Joins ball nut, guide block and the customer's table on a slide. x from its middle, positive away from the motor; y from the body's centre; z from the bed.
- Table: z 64; M5 at x ±28, y ±38.5; 5 mm pins at x 0, y ±38.5.
- Guide block: top z 34, y 3–37, x −18 to 30; M4, 4 deep, at x −7, 19 and y 7, 33.
- Nut: axis y −12, z 32; body 28 × 37; upright flange 48 × 29 × 10 seated at x 19.5, beyond the body; M4 on a 38 circle, 30° off vertical; grease port 19 above the axis.
- Body: walls y ±36–41 to z 46, the far one hollowed to y 38 below z 35 for the guide block; floor z 10, its groove y −21 to −3, z 6.5. Cover: y ±33, from z 57.
- Bumpers, 14 across, meet it at x −17.5: y −6, z 48.5; y −18, z 15.5.
- Switch flag: M3, near side, x −1.5, 13.5, z 50.5.

Greased with table on. 30 kg, 1,000 N; crash 4.2 kN. 500 yearly.

The table sits above a cover that the carriage must pass under. So an 8 mm bridge runs at z 47.5–55.5, 1.5 mm below the cover and 1.5 mm above the walls. Two wings, 9 mm wide and 74 long, rise from it to z 64. It is milled from 6061.

The nut's bore is 28.3 mm, so the nut finds the screw's line before its flange is tightened. A shoulder at y 3 locates the guide block. Between the two, the wall thins to 0.85 mm, and to less at the bore's lead-in, the price of setting them so close.

Toward the motor the bridge is cut back to x −17.5, so the upper bumper meets the same face as the lower. A keel down to z 8.5 backs the lower one.

Grease enters the far wing's side, crosses the bridge in a 5 mm hole and reaches the nut's port through an O-ring seat. The far guide screws' counterbores scallop the wing.

CAD program (build123d, mm):

```python
"""Carriage. Its middle is x = 0."""

import math
from build123d import *

AXIS_Y, AXIS_Z = -12, 32
LEAD_IN = 0.5
TAP_DRILL = {3: 2.5, 4: 3.3, 5: 4.2, 6: 5}
CLEAR = {3: 3.4, 4: 4.5, 5: 5.5}
CBORE = {4: 7.5, 5: 9}
DRILL_ANGLE = 140
FLOOR_Z = 10
H7 = 0.01  # added to the pin holes: 5 H7 runs from 5 to 5.012 mm
DOWEL_MOUTH = 0.3
GUIDE_Y = 20
BLOCK_STEEL = 48
BLOCK_W = 34
BLOCK_H = 24
BLOCK_PITCH = 26
BLOCK_SHIFT = 6  # from the carriage's middle
BLOCK_TOP = FLOOR_Z + BLOCK_H
BLOCK_SCREWS = [(BLOCK_SHIFT + i * BLOCK_PITCH / 2, GUIDE_Y + j * BLOCK_PITCH / 2) for i in (-1, 1) for j in (-1, 1)]
NUT_D = 28
NUT_L = 47
NUT_FLANGE_T = 10
NUT_PCD = 38
NUT_ANGLES = (60, 120, 240, 300)
NUT_SCREWS = [(AXIS_Y + NUT_PCD / 2 * math.cos(math.radians(a)), AXIS_Z + NUT_PCD / 2 * math.sin(math.radians(a))) for a in NUT_ANGLES]
CARRIAGE_L, WING_IN, WING_OUT, WING_LOW, WING_TOP = 74, 34, 43, 47.5, 64
WING_HOLE_Y, WING_PITCH, WING_DOWEL, WING_TAP, WING_DOWEL_DEPTH = (WING_IN + WING_OUT) / 2, 28, 5, 13.5, 7
FLAG_PITCH, FLAG_Z, FLAG_DEPTH = 15, 50.5, 7
FLAG_HOLES_X = [BLOCK_SHIFT + s * FLAG_PITCH / 2 for s in (-1, 1)]
BRIDGE_Z, CUTOUT_R = 55.5, 8.2  # the bridge is cut back toward the motor, to leave the bumpers room
NUT_FACE, BODY_END = 19.5, BLOCK_SHIFT + BLOCK_STEEL / 2  # ends of the nut housing and of the guide block's seat
TAIL_FACE = NUT_FACE + NUT_FLANGE_T - NUT_L
BODY_NEAR, BODY_FAR, LOBE_Z, KEEL_HALF, KEEL_Z = -31, 34.5, 11.5, 9, 8.5
LOBE_FAR, LOBE_CHAMFER = GUIDE_Y - BLOCK_W / 2, 1  # shoulder for the guide block's datum side, and its lead-in
SCREW_SEAT_Z, OPEN_CBORE = 50.5, 10  # of the guide block's screws; the counterbore beside the flange opens into its pocket
NUT_TAP, NUT_BORE = 13, NUT_D + 0.3  # the nut finds the screw's line before its flange is tightened
GREASE_X, GREASE_Z, GREASE_M, GREASE_TAP, GREASE_L = 2, 52, 6, 7, WING_OUT - AXIS_Y + 2
FEED_Z, FEED_D = AXIS_Z + NUT_PCD / 2, 2.5
GLAND_D = 6.5
GLAND_DEPTH = 1.15
UP = (Align.CENTER, Align.CENTER, Align.MIN)
DOWN = (Align.CENTER, Align.CENTER, Align.MAX)


def across(x):
    """The section plane at x: its coordinates are y and z."""
    return Plane.YZ.offset(x)


def facing(way, points):
    """Places on a face that looks the given way."""
    return [Location(Plane(origin=p, z_dir=way)) for p in points]


def drilled(d, depth, point_d=None, mouth=0):
    """A blind hole down from z = 0, with the drill's point and a lead-in at its mouth."""
    r, tip = d / 2, (point_d or d) / 2
    corners = [(0, 0), (r + mouth, 0), (r, -mouth), (r, -depth), (tip, -depth), (0, -depth - tip / math.tan(math.radians(DRILL_ANGLE / 2)))]
    return turned(corners)


def tapped(d, depth):
    return drilled(d, depth, TAP_DRILL[d])


def counterbored(d, depth, seat, bore=None):
    r, big = CLEAR[d] / 2, (bore or CBORE[d]) / 2
    return turned([(0, 0), (big, 0), (big, -seat), (r, -seat), (r, -depth), (0, -depth)])


def bored(d, depth, through=False):
    """A seat down from z = 0 with its lead-in; a through seat has one at each end."""
    r = d / 2
    far = [(r, LEAD_IN - depth), (r + LEAD_IN, -depth)] if through else [(r, -depth)]
    return turned([(0, 0), (r + LEAD_IN, 0), (r, -LEAD_IN), *far, (0, -depth)])


def turned(corners):
    """A body of revolution about z from its corners (radius, z)."""
    points = [(r, 0, z) for r, z in dict.fromkeys(corners)]
    return Solid.revolve(Face(Wire.make_polygon(points)), 360, Axis.Z)


def mirrored(half):
    """A whole outline from its +y half."""
    return [*half, *[(-y, z) for y, z in reversed(half)]]


with BuildPart() as carriage:
    with BuildSketch(Plane.YZ):
        Polygon(*mirrored([(WING_OUT, WING_LOW), (WING_OUT, WING_TOP), (WING_IN, WING_TOP), (WING_IN, BRIDGE_Z)]), align=None)
    extrude(amount=CARRIAGE_L / 2, both=True)
    with BuildSketch(Plane.XY.offset(WING_LOW)):  # cut-out toward the motor
        with Locations((TAIL_FACE, 0)):
            RectangleRounded(CARRIAGE_L, 2 * WING_IN, CUTOUT_R, align=(Align.MAX, Align.CENTER))
    extrude(amount=BRIDGE_Z - WING_LOW, mode=Mode.SUBTRACT)
    with BuildSketch(across(TAIL_FACE)):  # nut housing and seat of the guide block
        Polygon((BODY_NEAR, WING_LOW), (BODY_NEAR, LOBE_Z), (AXIS_Y - KEEL_HALF, LOBE_Z), (AXIS_Y - KEEL_HALF, KEEL_Z), (AXIS_Y + KEEL_HALF, KEEL_Z), (AXIS_Y + KEEL_HALF, LOBE_Z),
                (LOBE_FAR - LOBE_CHAMFER, LOBE_Z), (LOBE_FAR, LOBE_Z + LOBE_CHAMFER), (LOBE_FAR, BLOCK_TOP), (BODY_FAR, BLOCK_TOP), (BODY_FAR, WING_LOW), align=None)
    extrude(amount=BODY_END - TAIL_FACE)
    with Locations((NUT_FACE, -WING_IN, 0)):  # pocket for the flange
        Box(CARRIAGE_L, WING_IN + LOBE_FAR, BRIDGE_Z, align=Align.MIN, mode=Mode.SUBTRACT)
    with Locations(facing((1, 0, 0), [(NUT_FACE, AXIS_Y, AXIS_Z)])):
        add(bored(NUT_BORE, NUT_FACE - TAIL_FACE), mode=Mode.SUBTRACT)
    with Locations(facing((1, 0, 0), [(NUT_FACE, y, z) for y, z in NUT_SCREWS])):
        add(tapped(4, NUT_TAP), mode=Mode.SUBTRACT)
    with Locations(facing((1, 0, 0), [(NUT_FACE, AXIS_Y, FEED_Z)])):
        add(drilled(FEED_D, NUT_FACE - GREASE_X), mode=Mode.SUBTRACT)
        Cylinder(GLAND_D / 2, GLAND_DEPTH, align=DOWN, mode=Mode.SUBTRACT)
    with Locations(facing((0, 1, 0), [(GREASE_X, WING_OUT, GREASE_Z)])):
        add(drilled(TAP_DRILL[GREASE_M], GREASE_L), mode=Mode.SUBTRACT)
        Cylinder(GREASE_M / 2, GREASE_TAP, align=DOWN, mode=Mode.SUBTRACT)
    with Locations([(x, y, WING_TOP) for x, y in BLOCK_SCREWS]):  # the far pair scallops the wing
        add(counterbored(4, WING_TOP - BLOCK_TOP, WING_TOP - SCREW_SEAT_Z), mode=Mode.SUBTRACT)
    with Locations((*BLOCK_SCREWS[2], SCREW_SEAT_Z)):
        Cylinder(OPEN_CBORE / 2, BRIDGE_Z - SCREW_SEAT_Z, align=UP, mode=Mode.SUBTRACT)
    with Locations((0, 0, WING_TOP)):
        with GridLocations(2 * WING_PITCH, 2 * WING_HOLE_Y, 2, 2):
            add(tapped(5, WING_TAP), mode=Mode.SUBTRACT)
        with GridLocations(0, 2 * WING_HOLE_Y, 1, 2):
            add(drilled(WING_DOWEL + H7, WING_DOWEL_DEPTH, mouth=DOWEL_MOUTH), mode=Mode.SUBTRACT)
    with Locations(facing((0, -1, 0), [(x, -WING_OUT, FLAG_Z) for x in FLAG_HOLES_X])):
        add(tapped(3, FLAG_DEPTH), mode=Mode.SUBTRACT)

result = carriage.part
```
